A surgical robot changes its drill holder by hand at this flange, which sits on a force sensor 40 mm across, with three M3 threads on a 26 mm circle in its front face. Taking that face as datum, the holder's socket, 46 mm wide and 3 mm deep, has its floor 3.3 mm in front. A coupling nut on the holder pulls the two together; its lip, 41 mm in bore, bears 4.2 mm behind the datum. The holder has a hole for a 3 mm pin, 4 mm deep and 18 mm off the axis, straight across the axis from one of the sensor's threads. The joint sees up to 4 N m about its axis, 23 N of thrust square to its axis and 22 mm in front of the datum, saline and frequent changes; five flanges a year.

Frequent changes and saline call for stainless, and the shape is round, so I turn it from 316L. 303 cuts more freely, but its sulphides let saline pit it, above all in the crevices at the sensor and the holder. 316L has hardly any sulphides, and its molybdenum helps it to resist the salt. It takes longer to cut, which matters little at five flanges a year.

It is a cup over the sensor's front. The floor is 3.3 mm thick and holds three countersunk M3 screws, flush with the face that meets the holder. The skirt reaches 4.2 mm back round the sensor, bored 40.04 mm to centre on it. Its rear edge is the nut's shoulder, about 2.5 mm wide, so the nut's pull goes straight to the holder and not through the sensor.

Outside it measures 45.97 mm, 0.03 mm less than the socket, with a chamfer to find its way in. A pressed pin takes the torque: 4 N m at 18 mm is 222 N, or 31 MPa in shear. I let a 6 mm pin stand out 2.7 mm, less than the socket's depth, so the flange guides before the pin enters.

The part in FreeCAD (millimetres):

```python
"""Tool flange, turned from stainless steel 316L. The sensor's front face, the datum, is at z = -16.7, and the holder lies toward -z."""

import math
import FreeCAD as App
import Part
from FreeCAD import Vector

LEAD_IN = 0.3
PRESS = 0.02  # interference of the pin
TOOL_DOWEL = (3, 6)
CLEAR = {2: 2.4, 2.5: 2.9, 3: 3.4, 4: 4.5, 5: 5.5, 6: 6.6, 8: 9}  # ISO 273 medium
ADAPTER_T = 4.5
SENSOR_D, SENSOR_T, SENSOR_PCD = 40, 12.2, 26
FLANGE_D, FLANGE_T, FLANGE_SKIRT, DOWEL_R, SENSOR_SEAT = 46, 3.3, 4.2, 18, SENSOR_D + 0.04


def polar(radius, angle):
    return radius * math.cos(math.radians(angle)), radius * math.sin(math.radians(angle))


def bolt_circle(diameter, count, start=0):
    return [polar(diameter / 2, start + 360 * k / count) for k in range(count)]


def turned(profile, at=(0, 0)):
    """Revolves a list of (diameter, height) about the z direction."""
    points = [Vector(d / 2, 0, z) for d, z in profile]
    section = Part.Face(Part.makePolygon(points + points[:1]))
    return section.revolve(Vector(0, 0, 0), Vector(0, 0, 1), 360).translated(Vector(at[0], at[1], 0))


def countersunk_holes(size, points, face, end):
    mouth, way = 2.24 * size + 0.1, math.copysign(1, end - face)
    profile = [(0, face), (mouth, face), (CLEAR[size], face + way * (mouth - CLEAR[size]) / 2), (CLEAR[size], end), (0, end)]
    return [turned(profile, point) for point in points]


SENSOR_BACK = -ADAPTER_T
SENSOR_FRONT = SENSOR_BACK - SENSOR_T
FLANGE_FRONT = SENSOR_FRONT - FLANGE_T
NUT_SEAT = SENSOR_FRONT + FLANGE_SKIRT
SENSOR_SCREWS = bolt_circle(SENSOR_PCD, 3, 60)

d, c = FLANGE_D - 0.03, LEAD_IN
flange = turned([(0, SENSOR_FRONT), (SENSOR_SEAT, SENSOR_FRONT), (SENSOR_SEAT, NUT_SEAT - c), (SENSOR_SEAT + 2 * c, NUT_SEAT), (d, NUT_SEAT), (d, FLANGE_FRONT + c), (d - 2 * c, FLANGE_FRONT), (0, FLANGE_FRONT)])
for hole in countersunk_holes(3, SENSOR_SCREWS, FLANGE_FRONT, SENSOR_FRONT):
    flange = flange.cut(hole)
flange = flange.cut(Part.makeCylinder((TOOL_DOWEL[0] - PRESS) / 2, FLANGE_T, Vector(DOWEL_R, 0, FLANGE_FRONT)))  # its dowel stands out less than the socket is deep, so the flange guides first

result = flange
Part.show(result)
```
